On the far side of a small conveyor, a slider carrying the idler axle moves along the side plate to tension the belt. Design the guide that keeps it on the plate and takes the tensioning screw's thrust.

From the axle's centre (inboard, up), three 3 x 10 tapping screws come through the 3 mm plate at 21.5/+10.5, 24/−14.5 and 9/−14.5. The slider's tongue is 20 mm wide to 2.5 mm from the plate, tapers to 17 at 4.5, and is 7 thick. It runs from 15.5 to 1.5 mm inboard, where its full-height head begins, and moves 1.4 mm in and 6 out. The M3 x 30 screw lies at axle height, 11.3 mm off the plate, with its head inboard. A 4 mm thrust nut on it must sit between your piece and the slider's lug, which comes to 14.4 mm inboard. Thrust is 5 N. Fifty a year, indoors.

A channel with an undercut and a lug standing off it suits a print, here in PETG. I build it standing on its inboard end. The channel then needs no support, and the printed strands run out through the lug's root, where the thrust bends it.

The body is 25 x 33 x 7 mm. Its channel copies the tongue with 0.25 mm of play each side, so the slider is trapped against the plate yet slides out endways. The body stops 3 mm from the axle, which leaves 1.5 mm before the slider's head for the 1.4 mm of inward travel.

The lug is 9.6 mm long with a plain 3.3 mm hole, and ends 18.4 mm inboard, just where the thrust nut needs to start. It is 20 mm wide at its root, so 5 N at a 4.3 mm lever stresses it by less than 0.1 MPa. The 2.5 mm pilots run through all 7 mm, the length that the screws have left after the plate.

The model, in build123d:

```python
"""Far take-up guide.

x runs outboard and y up, with the axle's centre at x = 301, y = 35.5.
The side plate's outer face is z = 0, and the finished piece stands off it toward -z.
"""

from build123d import *

M3_FREE = 3.3
M3_PILOT = 2.5
AXLE_Z = 35.5
BLOCK_T, LUG_OUT, LUG_AXIS = 7, 15.5, 11.3
GUIDE_X, GUIDE_Z, GUIDE_LUG = (273, 298), (17, 50), 9.6
GUIDE_SCREWS = [(279.5, 46), (277, 21), (292, 21)]
SLIDER_NECK = 17
SLIDER_FLANGE = 20
LOW = (Align.CENTER, Align.CENTER, Align.MIN)
CUT = Mode.SUBTRACT


def outline(*corners, mode=Mode.ADD):
    """A polygon through (x, y) or (x, y, corner radius)."""
    face = Face(Wire.make_polygon([c[:2] for c in corners]))
    for x, y, *radius in corners:
        if radius:
            face = face.fillet_2d(radius[0], [face.vertices().sort_by_distance((x, y, 0))[0]])
    add(face, mode=mode)


def block(x0, x1, y0, y1, z0, z1, mode=Mode.ADD):
    with Locations(((x0 + x1) / 2, (y0 + y1) / 2, (z0 + z1) / 2)):
        Box(abs(x1 - x0), abs(y1 - y0), abs(z1 - z0), mode=mode)


def rounds(d, z0, z1, *points, mode=Mode.ADD):
    with Locations(*[(x, y, (z0 + z1) / 2) for x, y in points or [(0, 0)]]):
        Cylinder(d / 2, abs(z1 - z0), mode=mode)


def bores(d, z0, z1, *points):
    rounds(d, z0, z1, *points, mode=CUT)


def cross_bore(d, start, way, depth):
    with Locations(Plane(start, z_dir=way)):
        Cylinder(d / 2, depth, align=LOW, mode=CUT)


def make_take_up_guide():
    """Holds the slider against the side plate in a T-channel; its lug takes the thrust of the take-up screw."""
    (x0, x1), (y0, y1) = GUIDE_X, GUIDE_Z
    with BuildPart() as p:
        block(x0, x1, y0, y1, 0, BLOCK_T)
        chamfer(p.edges().group_by(Axis.Z)[-1].group_by(Axis.Y)[-1], 1.5)
        with BuildSketch(Plane.YZ.offset(x0)):
            outline((23.5, BLOCK_T), (43.5, BLOCK_T), (39.5, LUG_OUT, 3), (30.5, LUG_OUT, 3))
        extrude(amount=GUIDE_LUG)
        cross_bore(M3_FREE, (x0, AXLE_Z, LUG_AXIS), (1, 0, 0), GUIDE_LUG)
        with BuildSketch(Plane.YZ.offset(x0 + GUIDE_LUG + 1)):
            outline(*slider_section(0.25))
        extrude(amount=x1 - x0, mode=CUT)
        bores(M3_PILOT, 0, BLOCK_T, *GUIDE_SCREWS)
    return p.part


def slider_section(play):
    neck, flange = SLIDER_NECK / 2 + play, SLIDER_FLANGE / 2 + play
    side = [(flange, 0), (flange, 2.5), (neck, 4.5), (neck, BLOCK_T)]
    return [(AXLE_Z + y, z) for y, z in side] + [(AXLE_Z - y, z) for y, z in side[::-1]]


with BuildPart() as p:
    add(mirror(make_take_up_guide(), Plane.XY, mode=Mode.PRIVATE))

result = p.part
```
